- What it does: ties together the two side plates of a robot's flipper, inside the loop of its belt. Only the outer plate is driven; the tie helps to keep the inner one in line.
- Plates: their inner faces are 51.24 mm apart. Each has countersunk holes for M4 at 20 mm above and below the flipper's centreline.
- Places: two ties per flipper, at 133 and 185 mm from the axle.
- Room: at both places the belt's horns stay more than 45 mm from the centreline. The root wheel has 87.5 mm radius, with a central groove 14 mm wide down to 75 mm radius.
- Load: a landing can put 850 N on the flipper's tip, 272 mm from the axle.
- Mud and water get in. 240 a year, and mass counts.

The rung is a 9 mm plate standing across the flipper, 58 mm high and exactly 51.24 mm wide, so its two end faces set the distance between the side plates. Two M4 threads in each end, 40 mm apart, stop it from turning about a single screw. They go 11 mm deep, because 6061 needs more thread than steel.

It is milled from 6061-T6, then tapped and tumbled. Two windows, 28 mm high, take material from the middle and leave 6 mm at each end face, while the screws run above and below them.

A 5 mm rib in line with the wheel's groove runs 42.5 mm toward the axle, and has a window of its own. On the rung nearer the axle it ends 86 mm from it, within the root wheel's radius but inside the 14 mm groove, so it touches neither wheel nor horns.

CAD program (build123d, mm):

```python
"""Flipper rung. x runs toward the flipper's tip from the middle of the 9 mm plate, which stands 133 or 185 from the axle; y is the height from the flipper's centreline.
z is the distance outward from the robot's middle: the side plates' inner faces lie at 247.76 and 299, and the middle of the root wheel's groove at 273."""

from build123d import *

PITCH = {2: 0.4, 2.5: 0.45, 3: 0.5, 4: 0.7, 5: 0.8, 6: 1, 8: 1.25, 10: 1.5, 12: 1, 15: 1, 16: 1, 20: 1.5}
FLIPPER_S = 273
FLIPPER_HUB_S = (283, 299)
INNER_PLATE_S = 243
INNER_PLATE_T = 4.76
FLIPPER_GAP = (INNER_PLATE_S + INNER_PLATE_T, FLIPPER_HUB_S[1])
RUNG_H = 58
RUNG_T = 9
RUNG_SCREW = 20
RIB_T, RIB_L = 5, 42.5  # each rung has a rib toward the axle
X, Y, Z = Vector(1, 0, 0), Vector(0, 1, 0), Vector(0, 0, 1)
CUT = Mode.SUBTRACT
HANGING = (Align.CENTER, Align.CENTER, Align.MAX)


def outline(*corners):
    """A polygon; a third number rounds that corner."""
    with BuildSketch() as sketch:
        Polygon(*[c[:2] for c in corners], align=None)
        for x, y, r in (c for c in corners if len(c) > 2 and c[2]):
            fillet(sketch.vertices().sort_by_distance((x, y))[0], r)
    return sketch.sketch


def panel(a0, a1, b0, b1, r=0):
    return outline((a0, b0, r), (a1, b0, r), (a1, b1, r), (a0, b1, r))


def extrude_along(axis, sketch, start, end, mode=Mode.ADD):
    plane = {"x": Plane.YZ.offset(start), "y": Plane.XZ.offset(-start), "z": Plane.XY.offset(start)}[axis]
    extrude(plane * sketch, amount=end - start, dir={"x": X, "y": Y, "z": Z}[axis], mode=mode)


def mouths(spots, out):
    return Locations(*[Plane(p, z_dir=out).location for p in spots])


def drill(spots, out, d, depth):
    with mouths(spots, out):
        Cylinder(d / 2, depth, align=HANGING, mode=CUT)


def tap(spots, out, m, depth):
    """A blind thread; its core hole goes three pitches deeper."""
    drill(spots, out, m, depth)
    drill(spots, out, round(m - PITCH[m], 1), depth + 3 * PITCH[m])


RIB_S = (FLIPPER_S - RIB_T / 2, FLIPPER_S + RIB_T / 2)

with BuildPart() as rung:
    extrude_along("x", panel(-RUNG_H / 2, RUNG_H / 2, *FLIPPER_GAP), -RUNG_T / 2, RUNG_T / 2)
    extrude_along("x", panel(-RUNG_H / 2, RUNG_H / 2, *RIB_S), -RUNG_T / 2 - RIB_L, -RUNG_T / 2)
    for s0, s1 in ((FLIPPER_GAP[0] + 6, RIB_S[0] - 1.5), (RIB_S[1] + 1.5, FLIPPER_GAP[1] - 6)):  # windows
        extrude_along("x", panel(-14, 14, s0, s1, 7), -RUNG_T / 2, RUNG_T / 2, CUT)
    extrude_along("z", panel(1.5 - RIB_L, -RUNG_T, -22, 22, 7), *RIB_S, CUT)
    for s, out in zip(FLIPPER_GAP, (-Z, Z)):
        tap([(0, y, s) for y in (-RUNG_SCREW, RUNG_SCREW)], out, 4, 11)

result = rung.part
```
